A transformer's core and coils, about 1,040 kg by estimate, are lowered blind into the tank. We need a foot under each end of the core that finds a pin on the tank floor and stops the core from shifting in transport.

Measure from the outer limb's axis and up from the floor. Two clamp flanges, 5 mm thick, rest on the foot at 17 mm; each has an M10 clearance hole, 122 to front and rear. The core bears between them through a board pad. Rubber pads take the weight in the tank, so the foot stays 5 mm off the floor; they begin 54 mm inboard. The tank is 292 wide inside here.

The pin stands 125 mm outboard: 30 in diameter up to 22 mm, then coned to 6 at 52. The core may arrive 14 mm off. Allow 1 g sideways, all on one pin: 1,040 x 9.81 = 10.2 kN. It lies in oil up to 100 °C. Make 1,000 a year.

Between clamps and floor clearance there is room for 12 mm, so the foot is a flat plate of S235 that thick, cut by laser and painted with oil-proof enamel. A crosspiece of 80 x 276 spans both clamps, and a tongue 64 wide reaches out to the pin.

The tongue's hole is 34. Against the pin's 6 mm tip it catches an error of 17 - 3 = 14 mm; once down, it leaves 2 mm a side round the 30 mm shank.

Sideways the foot misses the 14 mm by 6: its crosspiece meets the tank after (292 - 276) / 2 = 8 mm, before the hole is down to the pin. A shorter crosspiece would not help, as the clamp flanges reach 139 mm out and meet the tank after 7.

Lengthwise the core misses the 14 mm by 8.5: the clamps end 207.5 mm outboard, and the angle welded inside the tank's end begins at 213, so they land on it after 5.5 mm, with the feet still 106 mm above the floor. The lowering rig's designer is therefore asked for guides that take up the 14 mm and hold the core within 3 mm, both sideways and lengthwise, by the time the feet are 120 mm above the floor. That leaves 7 - 3 = 4 mm beside the clamp flanges and 5.5 - 3 = 2.5 mm at the clamps' ends, and the tongue's hole catches the last 3 mm on the pin. No core is lowered without these guides.

A sideways push bends the tongue where it leaves the crosspiece, 85 mm from the pin: 10,200 x 85 / (12 x 64² / 6) = 106 MPa, against 235 yield. The inner corners there are rounded by 12. A pull along the tongue puts 10,200 / (30 x 12) = 28 MPa beside the hole.

The two M10 holes are tapped in the plate itself, as a nut would not fit into the 5 mm underneath.

The model, in CadQuery:

```python
"""Core foot. Its tongue reaches out from under the yoke to the pin on the tank's floor.

The origin is on the outer limb's axis, at the foot's underside, 5 mm above the floor; x points outboard.
"""

import cadquery as cq

LOCATOR_X = 505
LIMB_PITCH = 380
FOOT_W = 80
FOOT_L = 276
FOOT_T = 12
FOOT_HOLE = 34
FOOT_TONGUE = 64
FLANGE_HOLE_Y = 122

reach = LOCATOR_X - LIMB_PITCH

tongue = (
    cq.Workplane("XY")
    .center(reach / 2, 0)
    .slot2D(reach + FOOT_TONGUE, FOOT_TONGUE)
    .extrude(FOOT_T)
)

foot = (
    cq.Workplane("XY")
    .box(FOOT_W, FOOT_L, FOOT_T, centered=(True, True, False))
    .edges("|Z")
    .fillet(FOOT_T)
    .union(tongue)
)

# inner corners where the tongue leaves the plate
foot = (
    foot.edges("|Z")
    .edges(
        cq.selectors.BoxSelector(
            (FOOT_W / 2 - 1, -FOOT_TONGUE / 2 - 1, 0),
            (FOOT_W / 2 + 1, FOOT_TONGUE / 2 + 1, FOOT_T),
        )
    )
    .fillet(FOOT_T)
)

foot = (
    foot.faces(">Z")
    .workplane(origin=(0, 0, FOOT_T))
    .pushPoints([(reach, 0)])
    .hole(FOOT_HOLE)
    .faces(">Z")
    .workplane(origin=(0, 0, FOOT_T))
    .pushPoints([(0, -FLANGE_HOLE_Y), (0, FLANGE_HOLE_Y)])
    .hole(10)
)

result = foot
```
